- Closes a toy's battery permanently; nobody should be able to open it by hand.
- Datum: the case's rim plane, Z up; X and Y from the case's middle, Y toward the contacts.
- Case: polypropylene, 42 (Y) x 18.8 (X) outside, corners of radius 1.6, walls 0.9 thick.
- Inside, a foam pad on the cell stands 0.3 above the rim plane and is to be pressed down. A protection board ends 0.7 below it. So does the cell, which is 16 wide about X = 0, has its long edges rounded by 2 and begins at Y = −19.8.
- Contact socket: 6.5 wide about X = −4, Y 14.9 to 20.9, top 0.1 below the rim plane. The case's end wall is open for it, 6.8 wide at the rim.
- Two blades, 0.6 thick, 4 long, 2.5 apart about X = −4, enter from the +Y end and come to rest at Y = 18.3. They may arrive slightly off line.
- A fixed stop, 6 wide about X = −3.8, meets the battery at Y = 21.
- Free height above the rim plane: 1.1.
- 100,000 a year.

A permanent joint without screws or glue suits ultrasonic welding, so the lid is injection moulded in the same polypropylene as the case.

The plate is 0.9 thick, which leaves 0.2 mm under the roof above. A spigot below it forms a shear joint. Its tip has 0.1 mm of clearance a side and leads in for 0.4 mm. Above that, a shoulder 0.6 deep is 0.2 mm a side too wide for the case, and this is what melts. At the −Y end the tip is cut away for the cell, and the shoulder ends 0.1 mm above it. The spigot is cut away over the socket and the protection board, so the flat plate lies just above them. This cut begins at X = −7.35, 0.1 mm beside the socket, so that the spigot runs on round the corner to it. A cut that runs out to the side wall at X = −9.4 leaves about 8 mm of sound wall at that corner without a weld. Beside the notch the plate is then a free strip 3.5 mm wide, which a few newtons bend up by a millimetre, so the lid can be pried at by hand.

A notch lets the two blades pass. It is 3.8 wide and flares to 4.6 at the end, which guides a battery that comes in off line. The plate's edge remains on both sides of the notch, and there it meets the fixed stop and sets the battery's home position. The notch also means that the battery isn't watertight.

CAD program (CadQuery, mm):

```python
"""Battery lid. The brief's datum lies at X = -21.7, Y = 0, Z = 27.4 in this program."""

import cadquery as cq

WALL = 1.0
PLAY = 0.1  # least clearance between mouldings
PACK_X, PACK_Y, PACK_Z, PACK_WALL = (-31.1, -12.3), 21, (16.3, 28.3), 0.9
CELL = (16, 32, 9.5)
WELD_SHEAR, WELD_LAP, WELD_LEAD = 0.2, 0.6, 0.4  # the lid's joint: what melts, over what depth, and its lead-in
GUARD = (13, 0.8, 9)  # the cell's protection board
PLUG_X = -25.7
PLUG_PITCH = 2.5
SOCKET = (6.5, 6, 4.5)
SOCKET_SLOT = (1.1, 5, 3.7)
SLOT_FLARE = 0.5
FLARE_L = 0.9


def block(xs, ys, zs):
    """A box between limits."""
    return cq.Workplane("XY", origin=(xs[0], ys[0], zs[0])).box(
        xs[1] - xs[0], ys[1] - ys[0], zs[1] - zs[0], centered=False
    )


def span(half, about=0.0):
    return (about - half, about + half)


PACK_MIDDLE = (sum(PACK_X) / 2, 0)
PACK_SEAM = PACK_Z[1] - PACK_WALL
SOCKET_Y = (PACK_Y - PLAY - SOCKET[1], PACK_Y - PLAY)
STOP_Y = (SOCKET_Y[0] - PLAY - PACK_WALL, SOCKET_Y[0] - PLAY)
GUARD_Y = (STOP_Y[0] - PLAY - GUARD[1], STOP_Y[0] - PLAY)
CELL_Y = (-PACK_Y + PACK_WALL + 0.3, -PACK_Y + PACK_WALL + 0.3 + CELL[1])


def pack_slab(z, height, inset=0.0):
    return (
        cq.Workplane("XY", origin=(*PACK_MIDDLE, z))
        .rect(PACK_X[1] - PACK_X[0] - 2 * inset, 2 * (PACK_Y - inset))
        .extrude(height)
        .edges("|Z")
        .fillet(1.6 - inset)
    )


part = pack_slab(PACK_SEAM, PACK_WALL).faces(">Z").edges().fillet(0.4)

# the spigot is a shear joint for welding: its tip leads in, and its shoulder is wider than the case
part = (
    part.union(pack_slab(PACK_SEAM, -WELD_LAP - WELD_LEAD, PACK_WALL + PLAY))
    .union(pack_slab(PACK_SEAM, -WELD_LAP, PACK_WALL - WELD_SHEAR))
    .cut(block((PACK_X[0] + PACK_WALL + WALL, PACK_X[1] - PACK_WALL - WALL), span(PACK_Y - PACK_WALL - WALL), (PACK_SEAM - 2, PACK_SEAM)))
    .cut(block(span(CELL[0] / 2 - PLAY, PACK_MIDDLE[0]), (-PACK_Y, CELL_Y[0] + 1), (PACK_SEAM - 2, PACK_SEAM - WELD_LAP)))
)

# it lies flat, 0.1 above the socket, with a flared notch for the plug's blades; the spigot runs on round the corner to the socket
part = part.cut(block(span(SOCKET[0] / 2 + PLAY, PLUG_X), (GUARD_Y[0] - PLAY, PACK_Y), (PACK_SEAM - 2, PACK_SEAM)))
half = (PLUG_PITCH + SOCKET_SLOT[0]) / 2
side = [(half + PLAY, SOCKET_Y[1] - SOCKET_SLOT[1]), (half + PLAY, PACK_Y - FLARE_L), (half + SLOT_FLARE, PACK_Y), (half + SLOT_FLARE, PACK_Y + 1)]
notch = (
    cq.Workplane("XY", origin=(PLUG_X, 0, PACK_SEAM))
    .polyline(side + [(-x, y) for x, y in side[::-1]])
    .close()
    .extrude(PACK_WALL + 1, both=True)
)

result = part.cut(notch)
```
